Design the sprocket that drives a rubber track on a welding carrier. The gearmotor's hub offers a 60 mm spigot, 12 mm long, and six M10 threads on a 92 mm circle. The belt is 20 mm thick, with its cord line mid-thickness and its inside running on a 230 mm circle. Its windows are 24 mm wide and 36 mm long, about 65.7 mm apart on the cord line, with steel cores between them. A road wheel limits the sprocket's radius to 143 mm. Peak torque is 540 N m, in grit and mud. We build 100 a year.

The cord line runs on a 250 mm circle, and π × 250 / 12 = 65.4 mm, so twelve teeth match the belt's pitch. At peak torque the belt pulls 540 / 0.125 = 4.3 kN. Even on one tooth, 28.7 mm wide at its root and 20 mm thick, that bends it to only about 16 MPa. Wear decides the material, not strength: 450 HB plate, laser-cut to shape without any gear cutting.

The 20 mm plate leaves 2 mm each side in the windows. Teeth stand 18 mm above the 230 mm body, so they stay 2 mm below the belt's outer face. They taper to 14 mm with 3 mm corner radii, which lets them enter and leave the windows.

The 60 mm bore is machined after cutting, with a lead-in on the hub's side, because it centres the sprocket. Six 11 mm holes take the screws. Six 46 mm holes lighten the disc and leave a 12 mm rim.

CAD program (build123d, mm):

```python
"""Sprocket."""

import math
from build123d import *

def circle(count, across, first=0, about=(0, 0)):
    """Points on a bolt circle: evenly spaced, or at the angles listed."""
    angles = [first + 360 * k / count for k in range(count)] if isinstance(count, int) else count
    return [(about[0] + across / 2 * math.cos(math.radians(a)), about[1] + across / 2 * math.sin(math.radians(a))) for a in angles]


CLEAR = {3: 3.4, 4: 4.5, 5: 5.5, 6: 6.6, 8: 9, 10: 11, 12: 13.5, 16: 18}
DRAFT = 1.5
IDLER_D = 230
SPROCKET_TEETH, SPROCKET_T, TOOTH_H, SPROCKET_BORE, SPROCKET_BOLTS = 12, 20, 18, 60, circle(6, 92)
CUT = Mode.SUBTRACT
AXES = {"X": Vector(1, 0, 0), "Y": Vector(0, 1, 0), "Z": Vector(0, 0, 1)}
PLANES = {"X": Plane.YZ, "Y": Plane.XZ, "Z": Plane.XY}
ORIGIN = [(0, 0)]


def station(axis, level, point=(0, 0), way=1):
    """A frame on that level whose z points along the axis, or against it."""
    u, v = point
    origin = {"X": (level, u, v), "Y": (u, level, v), "Z": (u, v, level)}[axis]
    return Plane(origin, x_dir=AXES["Y" if axis == "X" else "X"], z_dir=AXES[axis] * way).location


def outline(points):
    """A polygon; a third number rounds that corner."""
    area = sum(p[0] * q[1] - p[1] * q[0] for p, q in zip(points, points[1:] + points[:1]))
    with BuildSketch(mode=Mode.PRIVATE) as sketch:
        Polygon(*[p[:2] for p in points[::1 if area > 0 else -1]], align=None)
        for radius in sorted({p[2] for p in points if len(p) > 2 and p[2]}):
            fillet([v for v in sketch.vertices() if any(p[2:] == (radius,) and math.dist(p[:2], (v.X, v.Y)) < 1e-4 for p in points)], radius)
    return sketch.sketch


def discs(across, at=ORIGIN):
    with BuildSketch(mode=Mode.PRIVATE) as sketch:
        with Locations(*at):
            Circle(across / 2)
    return sketch.sketch


def prism(sketch, a, b, axis="Z", mode=Mode.ADD, taper=0):
    return extrude(Pos(AXES[axis] * a) * (PLANES[axis] * sketch), abs(b - a), dir=AXES[axis] * math.copysign(1, b - a), taper=taper, mode=mode)


def boss(across, root, face, at=ORIGIN, axis="Z", draft=DRAFT, mode=Mode.ADD):
    """A cast round boss, of that size at its face."""
    with Locations(*[station(axis, root, p, math.copysign(1, face - root)) for p in at]):
        Cone(across / 2 + abs(face - root) * math.tan(math.radians(draft)), across / 2, abs(face - root), align=(Align.CENTER, Align.CENTER, Align.MIN), mode=mode)


def rod(across, a, b, at=ORIGIN, axis="Z", mode=Mode.ADD, on=Location()):
    with Locations(*[on * station(axis, (a + b) / 2, p) for p in at]):
        Cylinder(across / 2, abs(b - a), mode=mode)


def drill(across, a, b, at=ORIGIN, axis="Z", on=Location()):
    rod(across, a, b, at, axis, CUT, on)


def seat(across, mouth, floor, at=ORIGIN, axis="Z", lead=0.5):
    """A bore that fits, with its lead-in chamfer."""
    drill(across, mouth, floor, at, axis)
    boss(across, mouth, mouth + math.copysign(lead, floor - mouth), at, axis, 45, CUT)


root = IDLER_D / 2
tooth = outline([(root - 4, -16), (root + TOOTH_H, -7, 3), (root + TOOTH_H, 7, 3), (root - 4, 16)])
with BuildPart() as sprocket:
    prism(discs(IDLER_D) + [Rot(0, 0, 360 * k / SPROCKET_TEETH) * tooth for k in range(SPROCKET_TEETH)], -SPROCKET_T / 2, SPROCKET_T / 2)
    seat(SPROCKET_BORE, -SPROCKET_T / 2, SPROCKET_T / 2)
    drill(CLEAR[10], -SPROCKET_T, SPROCKET_T, SPROCKET_BOLTS)
    drill(46, -SPROCKET_T, SPROCKET_T, circle(6, 160, 30))

result = sprocket.part
```
